A servo motor's magnets need a steel core to sit on. It is stacked from 50 equal sheets to 152.4 mm, and we need 60,000 sheets a year.

From the shaft axis:
- Shaft: 55.06 mm, with a keyway 8 mm wide whose floor lies 24.5 mm from the axis. The core is shrunk on and must also lock positively against turning.
- Magnets: eight poles, inner radius 48.55 mm, each 33 degrees wide and 6.7 mm thick. They are glued on and need locating round the core while the glue cures.

The core turns with the field, so its flux is nearly steady. Peak torque is 152.5 N m, top speed 2,000 rpm. The customer pays for quick starts, so keep inertia low. Cost matters more than magnetic grade.

With a nearly steady flux there is little eddy loss to fight, so the sheets can be thick and plain: 3 mm DC01, stamped in a progressive die. Fewer, cheaper sheets make up the stack: 50 of them give 150 mm, and the bonding varnish between them, about 0.05 mm a joint, gives the other 2.4 mm.

The core is 97 mm across. Eight ribs, 9.6 mm wide and 1.5 high, stand between the magnets and place them with about 0.3 mm to spare on each side. The 55 mm bore shrinks onto the shaft by 0.06 mm. A tab 7.9 mm wide runs in the keyway; at peak torque the 50 tabs share 5.8 kN, about 120 N each.

Eight holes of 12 mm at a radius of 38 mm take about 1.1 kg out of the stack and 0.0016 kg m² off its inertia. They lie under the middle of each pole, where the flux divides, and leave the full ring between poles to carry it.

The part in FreeCAD (millimetres):

```python
"""Rotor sheet."""

import FreeCAD as App
import Part
from FreeCAD import Vector
from math import asin, cos, pi, sin, sqrt

CORE_SEAT_D = 55
TAB_W, TAB_DEPTH = 8, 3                           # the shaft's keyway; the tab is a little smaller
POLES = 8
CORE_D = 97
CORE_SHEET = 3
POLE_RIB_W, POLE_RIB_H, LIGHT_HOLE, LIGHT_R = 9.6, 1.5, 12, 38


def rotor_outline():
    radius, y, r = CORE_D / 2, POLE_RIB_W / 2, 0.5
    root = sqrt(radius**2 - y**2)
    top = radius + POLE_RIB_H
    k = r * (1 - sqrt(0.5))
    mid = pi / POLES
    end = 2 * mid - asin(y / radius)
    # one rib and the arc to the next one
    pitch = [
        Part.LineSegment(Vector(root, -y, 0), Vector(top - r, -y, 0)),
        Part.Arc(Vector(top - r, -y, 0), Vector(top - k, -y + k, 0), Vector(top, -y + r, 0)),
        Part.LineSegment(Vector(top, -y + r, 0), Vector(top, y - r, 0)),
        Part.Arc(Vector(top, y - r, 0), Vector(top - k, y - k, 0), Vector(top - r, y, 0)),
        Part.LineSegment(Vector(top - r, y, 0), Vector(root, y, 0)),
        Part.Arc(Vector(root, y, 0),
                 Vector(radius * cos(mid), radius * sin(mid), 0),
                 Vector(radius * cos(end), radius * sin(end), 0)),
    ]
    edges = []
    for i in range(POLES):                        # ribs that place the magnets
        angle = (i + 0.5) * 360 / POLES
        edges += [c.toShape().rotated(Vector(0, 0, 0), Vector(0, 0, 1), angle) for c in pitch]
    return Part.Face(Part.Wire(edges))


def rotor_bore():
    radius, y, r = CORE_SEAT_D / 2, (TAB_W - 0.1) / 2, 0.5
    root = sqrt(radius**2 - y**2)
    tip = radius - (TAB_DEPTH - 0.3)
    k = r * (1 - sqrt(0.5))
    bore = [
        Part.Arc(Vector(root, y, 0), Vector(-radius, 0, 0), Vector(root, -y, 0)),
        Part.LineSegment(Vector(root, -y, 0), Vector(tip + r, -y, 0)),
        Part.Arc(Vector(tip + r, -y, 0), Vector(tip + k, -y + k, 0), Vector(tip, -y + r, 0)),
        Part.LineSegment(Vector(tip, -y + r, 0), Vector(tip, y - r, 0)),
        Part.Arc(Vector(tip, y - r, 0), Vector(tip + k, y - k, 0), Vector(tip + r, y, 0)),
        Part.LineSegment(Vector(tip + r, y, 0), Vector(root, y, 0)),
    ]
    return Part.Face(Part.Wire([c.toShape() for c in bore]))


sheet = rotor_outline().extrude(Vector(0, 0, CORE_SHEET))
sheet = sheet.cut(rotor_bore().extrude(Vector(0, 0, CORE_SHEET)))
for i in range(POLES):
    angle = 2 * pi * i / POLES
    center = Vector(LIGHT_R * cos(angle), LIGHT_R * sin(angle), 0)
    sheet = sheet.cut(Part.makeCylinder(LIGHT_HOLE / 2, CORE_SHEET, center))

result = sheet
Part.show(result)
```
